If a robot's elbow runs past its range, a bar on the forearm must catch it. Design the bar.

Distances are from the forearm's face, outward positive.
- The forearm has a blind bore, 40.04 mm across and 110 deep. Behind its floor are 30 mm of metal with a 13.5 mm hole.
- Two polyurethane bushes are pressed on. One has a 35 mm bore, is 56 mm outside, and lies from 64 to 96 mm. The other has a 23.6 mm bore, is 40 mm outside, and lies from 136 to 168 mm.
- The arm's head turns close by, about an axis 143 mm from the bar's. Its radius is 120 mm up to a distance of 61 mm, and 107 mm beyond.
- Nothing may pass 170 mm: the elbow's triangle, a lever that is screwed on and can be taken off, stands there in front of the bar.
- Loads, one at a time: 29 kN at 80 mm, or 21 kN at 152 mm. No lasting bend is allowed.
- It must be replaceable after a crash. Yearly need: 300.

The far load governs. 21 kN at 152 mm is 3.2 kN m at the forearm's face, and a 40 mm section sees 508 MPa. The nearer load gives 369 MPa. Mild steel would bend, so the bar is 42CrMo4, bought quenched and tempered, which yields at about 750 MPa in this size. Ground stock already fits the bore, and only the outer end is turned.

The bar is 278 mm long: 110 in the bore and 168 outside. It stays 40 mm thick for the first 64 mm, where it clears the turning head by 3 mm. The 56 mm bush wouldn't clear it there, so it starts beyond the head's thick rim, pressed against a step down to 36 mm. The last 32 mm are 24 mm thick, for the small bush.

An M12 thread in the inner end takes one screw from behind the bore's floor, so a bent bar can be drawn and changed. It needs 110 mm of way outward and has only 2 mm before the triangle, which must come off first.

The model, in CadQuery:

```python
"""Stop bar. z = 0 is its inner end, 110 mm inside the forearm's face, and +z points outward.
BAR_FOOT, BAR_STEP, BAR_TOP and OUTER_BOSS count from the forearm's middle plane, 70 mm inside that face."""

import math
import cadquery as cq

PITCHES = {3: 0.5, 4: 0.7, 5: 0.8, 6: 1, 8: 1.25, 10: 1.5, 12: 1.75, 16: 2}
TAP_DRILLS = {3: 2.5, 4: 3.3, 5: 4.2, 6: 5, 8: 6.8, 10: 8.5, 12: 10.2, 16: 14}
ROD_PLANE = 212
EYE = (70, 48)
EYE_GAP = 4
OUTER_BOSS = ROD_PLANE + EYE[1] / 2 + EYE_GAP  # the triangle's face toward the forearm
BAR = 40
BAR_FOOT = -40
BAR_TIP = (24, 32)
BAR_SCREW = (12, 50)
BAR_TOP = OUTER_BOSS - 2
LUG_BUSH = (36, 56, 32)
BAR_STEP = 134
ROOT_FACE = 70


def thread_depth(screw, grip):
    size, length = screw
    return math.ceil(length - grip + 2 * PITCHES[size])


def pilot_depth(size, depth):
    return math.ceil(depth + 2 * PITCHES[size])


def tapped(size, depth):
    """Threads to depth, up from z = 0; the tap drill goes two pitches deeper."""
    core, deep = TAP_DRILLS[size] / 2, pilot_depth(size, depth)
    return (
        cq.Workplane("XZ")
        .polyline([(0, 0), (size / 2, 0), (size / 2, depth), (core, depth), (core, deep), (0, deep + 0.364 * core)])
        .close()
        .revolve(360, (0, 0, 0), (0, 1, 0))
    )


BAR_LENGTH = BAR_TOP - BAR_FOOT
SHOULDER = BAR_STEP - BAR_FOOT

bar = (
    cq.Workplane("XY")
    .circle(BAR / 2)
    .extrude(SHOULDER)
    .faces("<Z").edges().chamfer(1)
    .faces(">Z").edges().chamfer(0.5)
    .faces(">Z").workplane()
    .circle(LUG_BUSH[0] / 2)
    .extrude(BAR_LENGTH - BAR_TIP[1] - SHOULDER)
    .faces(">Z").edges().chamfer(1)
    .faces(">Z").workplane()
    .circle(BAR_TIP[0] / 2)
    .extrude(BAR_TIP[1])
    .faces(">Z").edges().chamfer(1)
    .cut(tapped(BAR_SCREW[0], thread_depth(BAR_SCREW, ROOT_FACE + BAR_FOOT)))
)

result = bar
```
